Datum: the joint between pump head and crankcase, on the plunger's axis.
- Holds the packing round a Ø24 plunger. Working pressure 690 bar, relief valve at 760.
- Head side: recess Ø76, 10 deep, then a bore Ø40 that ends 40 from the joint. An O-ring 35 × 3 with back-up ring seals in the Ø40 bore.
- Crankcase side: cast-iron bore Ø60, 60 long, then open space for a hook spanner.
- Packing set 24 × 36 × 52, tightened from the crankcase side by a gland nut M42 × 1.5 with 10 of take-up.
- Water with rust inhibitor.
- 60 a year.

Everything here is round and concentric, so it is turned, from 17-4PH bought aged. That yields at about 725 MPa and stands the water.

At 760 bar the water drives the box toward the crankcase with π/4 · (40² − 24²) · 76 = 61 kN. A flange of Ø75.9 takes this on the iron at 36 MPa. It is 10.03 thick in a recess of 10, so the head's bolts grip it without play.

The thinnest pressed wall is under the O-ring groove, Ø35.2 round a Ø24.5 bore. With no support from outside it would see √3 · 76 · 2.06/1.06 = 255 MPa. Round the packing, Ø36 inside Ø60, it is 206 MPa.

The body reaches 87 mm back from the joint, 27 beyond the iron bore. That puts the gland thread's mouth in the open, where the spanner gets at the nut.

The model, in FreeCAD:

```python
"""Stuffing box."""

import FreeCAD as App
import Part
from FreeCAD import Vector

PLUNGER_D = 24
CASE_FRONT = -640
VALVE_X = -785


def turned(profile):
    """Revolves a closed profile of (radius, z) about the z axis."""
    points = [Vector(r, 0, z) for r, z in profile]
    face = Part.Face(Part.makePolygon(points + points[:1]))
    return face.revolve(Vector(0, 0, 0), Vector(0, 0, 1), 360)


def o_ring_groove(d, z, width=4.2, play=0.04):
    """The corners of a groove for a cord of 3, on a spigot that enters a bore d: the ring is squeezed by a fifth."""
    return [((d - play) / 2, z - width / 2), (d / 2 - 2.4, z - width / 2), (d / 2 - 2.4, z + width / 2), ((d - play) / 2, z + width / 2)]


CYLINDER_BORE = [(76, 10), (40, 40), (26, CASE_FRONT - VALVE_X + 14)]
BOX_NIP = 0.03
SEAL_GROOVE = 5.6
BOX_SEAL_Z = 28
PACKING_Z = -62
PACKING_L = 52
BOX_END = -87
GLAND_THREAD = (42, 1.5)

bore, nut, flange, floor = PLUNGER_D / 2 + 0.25, GLAND_THREAD[0] / 2, CYLINDER_BORE[0][1] + BOX_NIP, PACKING_Z + PACKING_L
result = turned([
    (nut, BOX_END), (29, BOX_END), (29.98, BOX_END + 2), (29.98, 0), (37.95, 0), (37.95, flange), (19.98, flange),
    *o_ring_groove(40, BOX_SEAL_Z, SEAL_GROOVE), (19.98, 37.5), (19.2, 39.8),
    (bore, 39.8), (bore, floor), (18, floor), (18, PACKING_Z - 3), (nut + 0.25, PACKING_Z - 3),
    (nut + 0.25, PACKING_Z - 7), (nut, PACKING_Z - 7),
])

Part.show(result)
```
